Needed: 1,200 a year of a buffer that ends the forward stroke of a pneumatic slide. There is one on each of two guide shafts.

- It sits on a 25 mm shaft, in front of a steel collar of 48 mm diameter, and must stay there without fixings when the slide moves back.
- It lands on flat metal around the shaft: a ring from 27.6 to 39.5 mm in diameter, then the body from 41.6 mm outward.
- Each landing brings it about 0.7 J, thrust included. The force should stay below 3.5 kN.
- The cylinder then keeps pressing while the slide dwells.
- Oil mist and fine chips, indoors.
- Fitters replace it by hand after taking the collar off.

A flat ring is enough, so it is cut with a steel-rule die from 6 mm rubber strip. Nitrile stands the oil, and 90 Shore A keeps the pad firm under the cylinder's steady push.

The outside matches the collar at 48 mm, so nearly the whole pad is backed. The hole is 24 mm. Stretched over the 25 mm shaft, the pad grips and stays in place, and it can still be pushed along by hand.

Of its 1,319 mm² when stretched on the shaft, about 1,075 mm² meets metal; the rest lies over the gaps at the shaft and between ring and body. At 3 kN that is 2.8 MPa. If the pad gives 0.5 mm at that force, it takes ½ × 3,000 × 0.0005 = 0.75 J, enough for the landing. The 0.5 mm is an estimate, so the peak force has to be tested.

The model, in OpenSCAD:

```openscad
// Shock pad.

$fn = 96;

eps = 0.01;

COLLAR_D = 48;
PAD_T = 6;
PAD_BORE = 24;  // the pad is stretched over the shaft

module pad() {
    difference() {
        cylinder(d = COLLAR_D, h = PAD_T);
        translate([0, 0, -eps])
            cylinder(d = PAD_BORE, h = PAD_T + 2 * eps);
    }
}

pad();
```
